The side door of a drone's hull is a loose plastic panel, flush with the shell round it. At its front edge something must stop it from falling inward, and must back up the latch in the 3 mm plastic shell.

Origin: the latch's axis; x forward, z up, in mm.
- The door's slanting front edge runs straight from (24, -68) to (-49, 38) and on upward; below (24, -68) it curves back with a radius of 60. The shell's opening is 1.2 mm outside it.
- The latch's barrel is 16 mm across and passes through.
- A frame strip inside the shell begins at x = 67.
- The latch pulls up to 100 N.
- Door and shell have the same inner face, and the outside must stay free of screw heads.
- It has to serve left and right doors; 60 a year.

It is a flat strip behind the joint, partly under the door and mostly under the shell. With both inner faces level, it needs no step.

The inner edge follows the door's outline and laps 12 mm under it, enough to catch a flexible panel. The outer edge runs up to 45 mm outside the door, round the latch, and is cut off at x = 64 to clear the frame strip. About 66 cm² is left to bond to the shell, so 100 N is under 0.02 MPa on the adhesive. Bonding also keeps the outside free of screw heads.

A 16.5 mm hole lets the latch's barrel through, and the metal round it spreads the pull that thin plastic would take badly.

Sheet of 5052, 1.52 mm thick, is cut by laser and tumbled, which takes off the sharp edges. Turned over, the same piece fits the other side.

CAD program (CadQuery, mm):

```python
"""Front ledge. It lies flat, with the height as its y; the latch's axis is at (468, 1592)."""

import cadquery as cq

DOOR_Z0, DOOR_Z1, DOOR_REAR = 1398, 1745, -495
DOOR_OUTLINE = ((DOOR_REAR, DOOR_Z0), (445, DOOR_Z0), (518, 1487), (340, DOOR_Z1), (DOOR_REAR, DOOR_Z1))
DOOR_CORNERS = (45, 25, 60, 14, 14)
LATCH, LATCH_D = (468, 1592), 16
LEDGE_T, LEDGE_LAP, LEDGE_Z, LEDGE_END = 1.52, 12, (1480, 1630), 532


def door_opening(grow):
    """A plate in the door's outline, with round corners, grown all round."""
    plate = (
        cq.Workplane("XY")
        .polyline(DOOR_OUTLINE)
        .close()
        .offset2D(grow, "intersection")
        .extrude(LEDGE_T)
    )
    for (x, z), radius in zip(DOOR_OUTLINE, DOOR_CORNERS):
        corner = cq.selectors.NearestToPointSelector((x, z, LEDGE_T / 2))
        plate = plate.edges("|Z").edges(corner).fillet(radius + grow)
    return plate


def make_front_ledge():
    """A strip bonded inside the shell: the door rests on it, and it backs the latch."""
    z0, z1 = LEDGE_Z
    latch_hole = cq.Workplane("XY").center(*LATCH).circle(LATCH_D / 2 + 0.25).extrude(LEDGE_T)
    return (
        cq.Workplane("XY")
        .center(LEDGE_END - 110, (z0 + z1) / 2)
        .rect(220, z1 - z0)
        .extrude(LEDGE_T)
        .intersect(door_opening(45))
        .cut(door_opening(-LEDGE_LAP))
        .cut(latch_hole)
    )


result = make_front_ledge()
```
